We need a junction for the top of the figure's spine, where shoulders and neck meet.

Take the spine's upper end as datum. The spine is an aluminium tube turned to Ø31.4 over its last 30 mm. The shoulder bar, an aluminium tube of Ø25, crosses from side to side, with its axis 18 mm above the datum and square to the spine. It has to be slid in from one side. At 40 mm above the datum lies a flat plate with the neck post on it. Four M5 screws on a 30 mm square come down through both and reach 9 mm further.

A push on the head bends the spine's joint with 118 N·m. A pull on an arm puts up to 58 N·m into the bar. Nothing may work loose over years of posing indoors. Four a year.

Three members meet within 70 mm, so one solid block is simplest: 44.45 mm square 6061-T6 bar, sawn, bored and drilled.

The spine enters a Ø31.45 bore 30 mm deep, with 6.5 mm of wall at its thinnest. The 118 N·m act there as a couple of about 5.9 kN over 20 mm, which peaks at some 25 MPa at the seat's ends.

The bar passes through a Ø25.05 bore, held over the block's full width. Its mouth is chamfered on the side from which it is slid in. A web of 5.5 mm remains between the two bores.

Ø6 cross holes take pins, one through the spine and two through the bar, 27 mm apart, so neither can turn or creep out. Retaining compound fills the 0.05 mm of play in both bores, so that the tubes don't rock on their pins and wear loose. The M5 holes are 15 mm deep and end 4 mm above the bar's pin holes.

CAD program (CadQuery, mm):

```python
"""Cross clamp. z = 0 is its underside, 30 mm below the spine's upper end; the shoulder bar lies along x and is slid in from +x."""

import cadquery as cq

FAR = 500  # reach of cutting bodies
SLIDE = 0.05  # play of machined seats
EDGE = 0.5  # lead-in chamfer
PIN = 6
SHOULDER_Z = 790
BLOCK = 44.45  # square bar of the clamps
PELVIS_TOP = 579
CLAMP_TAP = 15
SPINE_SEAT = 31.4
SPINE_LONG = 185
SOCKET_DEEP = 30
FLANGE_FLOOR = 8
SPINE_Z = PELVIS_TOP + FLANGE_FLOOR
CROSS_Z, CROSS_H, CROSS_PINS = SPINE_Z + SPINE_LONG - SOCKET_DEEP, 70, 27
BAR_TURNED = 25
POST_SCREWS = 30

bar = SHOULDER_Z - CROSS_Z
block = (
    cq.Workplane("XY")
    .box(BLOCK, BLOCK, CROSS_H, centered=(True, True, False))
    .faces("<Z")
    .workplane(origin=(0, 0, 0))
    .hole(SPINE_SEAT + SLIDE, SOCKET_DEEP)
    .faces("<Z")
    .edges("%CIRCLE")
    .chamfer(EDGE)
    .faces(">X")
    .workplane(origin=(0, 0, bar))
    .hole(BAR_TURNED + SLIDE)
    .faces(">X")
    .edges("%CIRCLE")
    .chamfer(EDGE)
)

pins = (
    cq.Workplane("XZ")
    .pushPoints([(0, SOCKET_DEEP / 2), (-CROSS_PINS / 2, bar), (CROSS_PINS / 2, bar)])
    .circle(PIN / 2)
    .extrude(FAR / 2, both=True)
)

result = (
    block.cut(pins)
    .faces(">Z")
    .workplane(origin=(0, 0, CROSS_H))
    .rarray(POST_SCREWS, POST_SCREWS, 2, 2)
    .hole(5, CLAMP_TAP)
)
```
